Nine rollers a year guide and drive the flat belts that lift foam rings through a robot. Each turns at 420 to 465 rpm on a 9.525 mm hexagon shaft, between two bearings whose inner faces are 165.1 mm apart. It must touch only their inner races, which are 19 mm across. A polyurethane belt, 25 mm wide and 1.5 mm thick, runs round the middle with 70 N in each run. It should travel at 0.6 m/s or more and must stay centred without side guides. The belt can load a roller with 140 N and some 2 N m. Keep the weight down, because most of the rollers sit high in the robot.

A long, light roller with a keyed bore suits powder printing in PA12: it can be hollow and needs no supports.

The belt seat is 27 mm across, which gives 0.62 to 0.69 m/s. Its middle 8 mm stands 0.5 mm higher in radius than its edges, and this crown steers the belt back to the centre. Beyond the seat the drum is 28 mm, with a 33 mm flange at each end.

Walls are 1.5 mm at their thinnest. With 140 N at midspan the bending is at most 5.8 N m, about 9 MPa in the 26 / 23 mm section beside the crown.

The cavity closes in 45 degree cones, which lead loose powder to the 9.8 mm hexagon bore. Each end grips the shaft over some 15 mm. A 16 mm hub, 1.5 mm long, touches only the inner race.

CAD program (FreeCAD, mm):

```python
"""Conveyor roller. Hollow, with a flange at each end; the crown of its seat keeps the belt in the middle."""

import math

import FreeCAD as App
import Part
from FreeCAD import Vector

Z = Vector(0, 0, 1)
LEAD_IN = 0.5
HEX_PRINTED = 9.8
STACK, HUB_D = 12.7, 16  # a thirteenth of the roller's length; the hub that touches an inner ring
STACK_X = 6.5 * STACK  # from the roller's middle to the inner face of each bearing
DRUM_D, DRUM_SEAT, DRUM_FLANGE, DRUM_WALL, DRUM_END = 28, 27, 33, 1.5, 10
CROWN, CROWN_W = 0.5, 8  # of the belt's seat
FLAT_W = 25


def lead_in(d, mouth, way):
    """A chamfer at the mouth of a bore that runs along way."""
    return Part.makeCone(d / 2 + LEAD_IN, d / 2 - LEAD_IN, 2 * LEAD_IN, mouth, way)


def hexagon(across_flats, z):
    r = across_flats / 2 / math.cos(math.radians(30))
    corners = [Vector(r * math.cos(math.radians(60 * i)), r * math.sin(math.radians(60 * i)), z) for i in range(6)]
    return Part.Face(Part.makePolygon(corners + corners[:1]))


def revolved(half):
    """The solid of revolution whose upper half has this (r, z) outline."""
    points = [Vector(r, 0, -z) for r, z in half[::-1]] + [Vector(r, 0, z) for r, z in half]
    return Part.Face(Part.makePolygon(points + points[:1])).revolve(Vector(0, 0, 0), Z, 360)


end, seat, valley, hollow = STACK_X - 1.5, FLAT_W / 2 + 1, DRUM_SEAT / 2 - CROWN, DRUM_D / 2 - DRUM_WALL
outside = [(DRUM_SEAT / 2, CROWN_W / 2), (valley, seat), (DRUM_D / 2, seat + 1), (DRUM_D / 2, end - 5), (DRUM_FLANGE / 2, end - 2.5), (DRUM_FLANGE / 2, end),
           (HUB_D / 2, end), (HUB_D / 2, STACK_X), (0, STACK_X)]
inside = [(valley - DRUM_WALL, seat + 1), (hollow, seat + 3), (hollow, STACK_X - DRUM_END - hollow), (0, STACK_X - DRUM_END)]

roller = revolved(outside).cut(revolved(inside))
roller = roller.cut(hexagon(HEX_PRINTED, -STACK_X).extrude(Z * (2 * STACK_X)))
for way in (Z, Vector(0, 0, -1)):
    roller = roller.cut(lead_in(HEX_PRINTED + LEAD_IN, way * -STACK_X, way))

result = roller
Part.show(result)
```
